Stations run outward from the hull's side wall.

- Carries a rear wheel; a 12 mm shaft turns inside it at another speed.
- Bearings: two ball bearings, bore 17 mm, from -9 to 1; a hardened ring, bore 20 mm, outside 25 mm, from 18.15 to 30.65.
- A thrust washer, bore 18 mm, from 16.5 to 18, stops the hardened ring in a side blow; the axle passes through it.
- Lip seal for 25 mm, from 30.8 to 34.8. The bearing carrier ends at 35.
- Wheel hub: seats at 42, on a 20 mm spigot, with six M4 screws on a 40 mm circle; its cavity is 49 mm across.
- Inner shaft: flanged bush 12 × 14 × 12 mm at the outer end, flange face at 48.5, with a 12 × 1.2 O-ring behind it.
- Four M4 carrier screws, 22 mm from the axis, must be reachable with the axle in place.
- Another part begins at -12.5.
- Landing: 5.6 kN across the axis at 36.5. Side blows must enter the hardened ring.
- Wet, gritty. 600 a year.

A hollow axle under 5.6 kN needs a strong, light metal: 7075-T6, turned, then drilled and milled at the flange, and hard-anodised.

The 12.5 mm bore clears the inner shaft. The outside rises in steps from 17 to 20 to 25 mm, so each ring is pressed on from the inner end. The 25 mm shoulder pushes on the hardened ring in a side blow, and the seal runs on the same diameter. In grit its lip would soon wear through ordinary anodising, about 0.01 mm thick, and then leak. So the axle is hard-anodised 0.05 mm thick, and this land is polished afterwards. Half of the coating grows outward: outside diameters are turned 0.05 mm under size and bores 0.05 mm over, so that all seats come to size after coating. The M4 threads are masked.

The weakest loaded section is the 17.8 mm waist beside the ring. The ball bearings react 2.5 kN at 22.4 mm from it. Under the coating its metal measures 17.7 mm outside and 12.6 mm inside, so 56 N m / 405 mm³ gives 138 MPa, well under this alloy's yield.

The 5 mm flange is tapped for the wheel. Six scallops of 7 mm radius between the threads let a driver reach the carrier's screws. A groove from -10.1 to -9 takes a circlip against the ball bearings. The outer end is bored to 14 mm for bush and O-ring.

The model, in FreeCAD:

```python
"""Rear axle. Sizes hold after hard anodising, 0.05 mm thick; the seal's land is polished, and the M4 threads are masked."""

import FreeCAD as App
import Part
from FreeCAD import Vector
from math import cos, radians, sin

spigot_l = 9
small_bearing = (17, 26, 5)
needle_ring = (20, 25, 12.5)
axle_float = 0.15
axle_waist = 17.8
needle_at = 18
seal_size = (25, 32, 4)
ring_at = needle_at + axle_float
pair_end = 2 * small_bearing[2] - spigot_l
press = 0.01
axle_flange_at, axle_flange_t, axle_flange_d, pilot_d, axle_end = 37, 5, 48.6, 20, 47.5
scallop_at, scallop_r = 22, 7  # the driver reaches the carrier's screws through them
wheel_pcd, wheel_screws = 40, 6
axle_bore, bush_d, bush_l, gland_l = 12.5, 14, 12, 1.7
rear_axle_start = -spigot_l - 2.5


def polar(r, angle):
    return r * cos(radians(angle)), r * sin(radians(angle))


def circle_of(r, count, start=0):
    return [polar(r, start + 360 * k / count) for k in range(count)]


def hole(d, depth, x, y, top):
    return Part.makeCylinder(d / 2, depth, Vector(x, y, top - depth))


def outline(points):
    """A face through corners (x, z)."""
    corners = [Vector(x, 0, z) for x, z in points]
    return Part.Face(Part.makePolygon(corners + corners[:1]))


def turned(profile):
    return outline(profile).revolve(Vector(0, 0, 0), Vector(0, 0, 1), 360)


small_r, large_r, land_r, ring_end, flange_end = (small_bearing[0] + press) / 2, (needle_ring[0] + press) / 2, seal_size[0] / 2, ring_at + needle_ring[2], axle_flange_at + axle_flange_t
axle_shank = [(small_r, pair_end), (axle_waist / 2, pair_end), (axle_waist / 2, ring_at + 0.2), (large_r - 0.4, ring_at + 0.2), (large_r, ring_at + 0.9), (large_r, ring_end),
              (land_r - 0.2, ring_end), (land_r, ring_end + 0.6), (land_r, axle_flange_at), (axle_flange_d / 2 - 0.3, axle_flange_at), (axle_flange_d / 2, axle_flange_at + 0.3)]
axle_head = [(axle_flange_d / 2, flange_end - 0.3), (axle_flange_d / 2 - 0.3, flange_end), (pilot_d / 2 - 0.03, flange_end), (pilot_d / 2 - 0.03, axle_end - 0.5), (pilot_d / 2 - 0.53, axle_end)]
rear_axle_tip = [(small_r - 0.4, rear_axle_start), (small_r, rear_axle_start + 0.4)]
bush_floor = axle_end + 1 - bush_l - gland_l
rear_axle_bore = [(bush_d / 2 + 0.4, axle_end), (bush_d / 2, axle_end - 0.8), (bush_d / 2, bush_floor), (axle_bore / 2, bush_floor)]
rear_groove = (-spigot_l - 1.1, -spigot_l, 16.2)  # DIN 471: from, to, root


def axle(profile):
    holes = [hole(4, axle_flange_t, x, y, flange_end) for x, y in circle_of(wheel_pcd / 2, wheel_screws)]
    scallops = [hole(2 * scallop_r, axle_flange_t, x, y, flange_end) for x, y in circle_of(scallop_at, wheel_screws, 180 / wheel_screws)]
    return turned(profile).cut(holes).cut(scallops)


shaft = axle([(axle_bore / 2, rear_axle_start)] + rear_axle_tip + axle_shank + axle_head + rear_axle_bore)
groove_from, groove_to, groove_root = rear_groove
groove = turned([(groove_root / 2, groove_from), (large_r, groove_from), (large_r, groove_to), (groove_root / 2, groove_to)])

result = shaft.cut(groove).removeSplitter()
Part.show(result)
```
